The rear wall of a hollow steel stand that carries one end of a workpiece rotator. Heights are from the floor, widths from the stand's centre line.

- Stands on a foot plate whose top is at 25 mm.
- Welded to two folded side sheets, 6 mm thick. Their outer faces are at ±369 mm, slope inward near the top, and meet at a height of 1,334 mm.
- A sheet hood is welded to its rear, with outer faces at ±355 mm and its top at 1,180 mm. A screwed-on door covers the hood's far end, and leaves a slot of 4.5 mm along the top and one of 6 mm above the foot plate.
- The rotator's axis is at 920 mm. A round motor carrier, 310 mm across, must pass through from behind along this axis, for assembly and service.
- The 30 mm front wall takes the rotator's main load. This wall closes the box.
- Indoor, painted. Needed: 20 a year.

With the main load in the front wall, this plate only has to close the box and hold the hood. Mild steel of 6 mm matches the sheets it is welded to. One laser cut makes the outline and the opening, with no folding or machining.

The outline is 750 mm wide and runs from 25 to 1,340 mm. It stands 6 mm proud of the side sheets' upright and top faces, and somewhat more along the slopes, so a fillet weld has a ledge along the sides and top. The upper corners are cut off by 165 mm each way to follow the sides.

The opening is 420 mm across, centred at 920 mm. A 310 mm motor carrier passes with 55 mm to spare all round, enough for hands and a sling. The opening's top is at 1,130 mm, so it stays inside the hood. The stand is covered but not dust-tight, because of the slots at the hood's door.

The part in CadQuery (millimetres):

```python
"""Stand back, drawn lying flat: y is the height above the floor, x runs from the centre line, and z goes rearward through the sheet."""

import cadquery as cq

ROTATOR_Z = 920
STAND_W = 750
STAND_TOP = 1340
STAND_CHAMFER = 165
STAND_SHEET = 6
STAND_FOOT = (950, 850, 25)


def stand_outline():
    half = STAND_W / 2
    return [(half, STAND_FOOT[2]), (half, STAND_TOP - STAND_CHAMFER), (half - STAND_CHAMFER, STAND_TOP)]


def stand_plate(thickness, opening):
    return (
        cq.Workplane("XY")
        .polyline(stand_outline() + [(-x, z) for x, z in stand_outline()[::-1]])
        .close()
        .moveTo(0, ROTATOR_Z)
        .circle(opening / 2)
        .extrude(thickness)
    )


def make_stand_back():
    return stand_plate(STAND_SHEET, 420)


result = make_stand_back()
```
